This ring surrounds a 15.97 mm hardened rod and tilts to stop it moving rearward under 403 N. Air at 0.2 MPa behind it must free it. Positions run forward from a fixed thrust face.
- A pivot, 15 mm below the rod's axis, holds the ring's back 2.3 mm off that face. Its shank is 2.42 mm across and 2.5 mm long.
- The chamber is 35 mm across to 11 mm, then 34.6 mm to its floor at 21.7 mm, where the freed ring stands square.
- A 95 N spring, 25.2 mm outside, pushes from the floor and needs 11.8 mm of length.
- A 2.5 mm pin stands 3.2 mm out of the floor, 14.8 mm below the axis, and must keep the ring upright.
- Bought seals: rim 35 x 31 x 2.1 mm, rod 16 x 20 x 3 mm.
- An M3 bolt from above, at 12.5 mm and 0.7 mm left of centre seen from the front, levers the ring free.
- 3,000 a year.

Two contacts on the rod must carry up to (403 + 95) × 15 / 1.7 = 4.4 kN each, so the bore is the heart of the piece. It is a 16 mm land, 1.2 mm long, between two 3 mm radii. Tilted by 1.2°, these touch the rod 1.7 mm apart, and the ring holds itself from a friction of about 1.7 / (2 × 15) = 0.057. A longer land would need more friction. The ring is turned from C45, and its bore is induction hardened and form-ground.

Sealed at rim and rod, the ring is also the release piston: 761 mm² at 0.2 MPa gives 152 N against the spring's 95 N. This frees the ring only once the load is off the rod. Under the full load, 403 + 95 − 152 = 346 N still tilts it, and from a friction of 403 × 1.7 / (2 × 346 × 15) = 0.066 it stays locked. So the rod's drive must push forward and take up the load before air is let in behind the ring.

The rim is 34.2 mm across, which gives room to tilt. The length of 19.1 mm leaves 0.3 mm of float before the floor, so the ring can always stand square there.

A 26.4 mm pocket takes the spring. The skirt around it is 3.1 mm thick, enough for six turns of M3. A 3 mm notch, flared at its mouth, finds the pin.

The part in CadQuery (millimetres):

```python
"""Lock ring. Grips the rod with the two radii of its bore when tilted, and is its own release piston.

z = 0 is the ring's back, 2.3 mm forward of the thrust face; +Z runs forward and +Y up.
CHAMBER_DEPTH and WINDOW_Z are counted from 5.52 mm behind the thrust face."""

import math
import cadquery as cq

ROD = 16
EDGE = 0.2  # broken edge
LEAD = 0.5  # lead-in for the spring
TOP = 27  # height above the axis from which the bolt's hole is cut
ROD_SEAL_D = 20
ROD_GROOVE_W = 3.4
CROWN_GROOVE_W = 2.4
FLANGE_SEAT_DEPTH = 4.5
FLANGE_NIP = 0.02  # the flange that carries the thrust face stands this much proud of its seat
FLANGE_T = FLANGE_SEAT_DEPTH + FLANGE_NIP
THRUST_T = 1
CHAMBER_D, CHAMBER_DEPTH = 35, 27.2
WINDOW_Z = 18
WINDOW_X = -0.7  # the bolt's offset, to the left seen from the front
PIVOT_R = 15  # below the rod's axis
PIVOT_D = 2.5
PIVOT_HOLE_DEPTH = 2.8
PIVOT_HEAD_H = 2.3
RING_Z = FLANGE_T + THRUST_T + PIVOT_HEAD_H
RING_FLOAT = 0.3  # lets the ring stand square on the chamber's floor at any tolerance
RING_L = CHAMBER_DEPTH - RING_Z - RING_FLOAT
RING_D, SKIRT_D, RING_LEAD = 34.2, 32.6, 0.3  # room to tilt 4 degrees in the chamber
RING_SEAL_GROOVE = (31, 3.7, CROWN_GROOVE_W)
RING_ROD_GROOVE = (ROD_SEAL_D, 1, ROD_GROOVE_W)
RING_CLEAR = 17
GRIP_L, GRIP_R, GRIP_RUN_OUT = 1.2, 3, 1
BORE_Z = RING_ROD_GROOVE[1] + ROD_GROOVE_W
GRIP_Z = BORE_Z + GRIP_RUN_OUT
GRIP_MOUTH = ROD + 2 * (GRIP_R - math.sqrt(GRIP_R**2 - GRIP_RUN_OUT**2))
POCKET_D = 26.4
POCKET_Z = GRIP_Z + GRIP_L + GRIP_RUN_OUT
SKIRT_Z = POCKET_Z + 0.8
NOTCH_W, NOTCH_DEPTH, NOTCH_LEAD = 3, 4, 0.8  # flared, to find the guide pin
BOLT_D = 3
HEEL_Y, HEEL_RELIEF = -6, 0.6  # the skirt's lower edge stays clear of the floor as wear adds to the tilt


def step(d, z0, z1, rear=0.0, front=0.0):
    """One diameter of a contour from z0 to z1, chamfered at either end; a bore's chamfers are negative."""
    start = [(d - 2 * rear, z0), (d, z0 + abs(rear))] if rear else [(d, z0)]
    end = [(d, z1 - abs(front)), (d - 2 * front, z1)] if front else [(d, z1)]
    return start + end


RING_OUTSIDE = step(RING_D, 0, SKIRT_Z, RING_LEAD, (RING_D - SKIRT_D) / 2) + step(SKIRT_D, SKIRT_Z, RING_L, front=RING_LEAD)[1:]
RING_BACK = step(RING_CLEAR, 0, BORE_Z, rear=-EDGE)
RING_POCKET = step(POCKET_D, POCKET_Z, RING_L, front=-LEAD)


def section(points):
    """A closed half section through (diameter, z) points, turned about the axis."""
    half = cq.Workplane("XZ").polyline([(d / 2, z) for d, z in points]).close()
    return half.revolve(360, (0, 0, 0), (0, 1, 0))


def contour(points):
    """The solid between a turned contour and the axis."""
    return section([(0, points[0][1]), *points, (0, points[-1][1])])


def groove(root, z, width, open_to):
    """A turned groove, from its root to the diameter that it opens to."""
    return section([(root, z), (open_to, z), (open_to, z + width), (root, z + width)])


# halfway along each grip radius
half_angle = math.asin(GRIP_RUN_OUT / GRIP_R) / 2
mid_x = ROD / 2 + GRIP_R * (1 - math.cos(half_angle))
mid_z = GRIP_R * math.sin(half_angle)

grip = (
    cq.Workplane("XZ")
    .moveTo(0, BORE_Z)
    .lineTo(GRIP_MOUTH / 2, BORE_Z)
    .threePointArc((mid_x, GRIP_Z - mid_z), (ROD / 2, GRIP_Z))
    .lineTo(ROD / 2, GRIP_Z + GRIP_L)
    .threePointArc((mid_x, GRIP_Z + GRIP_L + mid_z), (GRIP_MOUTH / 2, POCKET_Z))
    .lineTo(0, POCKET_Z)
    .close()
    .revolve(360, (0, 0, 0), (0, 1, 0))
)

bolt_hole = cq.Workplane("XZ").center(WINDOW_X, WINDOW_Z - RING_Z).circle(BOLT_D / 2).extrude(-TOP)

flank = [(d / 2, z) for d, z in step(NOTCH_W, RING_L - NOTCH_DEPTH, RING_L - HEEL_RELIEF, front=-NOTCH_LEAD)]
notch = cq.Workplane("XZ").polyline(flank + [(-x, z) for x, z in flank[::-1]]).close().extrude(RING_D)

heel = cq.Workplane("XY", origin=(0, HEEL_Y - RING_D / 2, RING_L)).box(RING_D, RING_D, 2 * HEEL_RELIEF)

result = (
    contour(RING_OUTSIDE)
    .cut(contour(RING_BACK))
    .cut(contour(RING_POCKET))
    .cut(grip)
    .cut(groove(*RING_SEAL_GROOVE, CHAMBER_D))
    .cut(groove(*RING_ROD_GROOVE, ROD))
    .faces("<Z")
    .workplane(origin=(0, -PIVOT_R, 0))
    .cskHole(PIVOT_D, PIVOT_D + 2 * EDGE, 90, PIVOT_HOLE_DEPTH)
    .cut(bolt_hole)
    .cut(notch)
    .cut(heel)
)
```
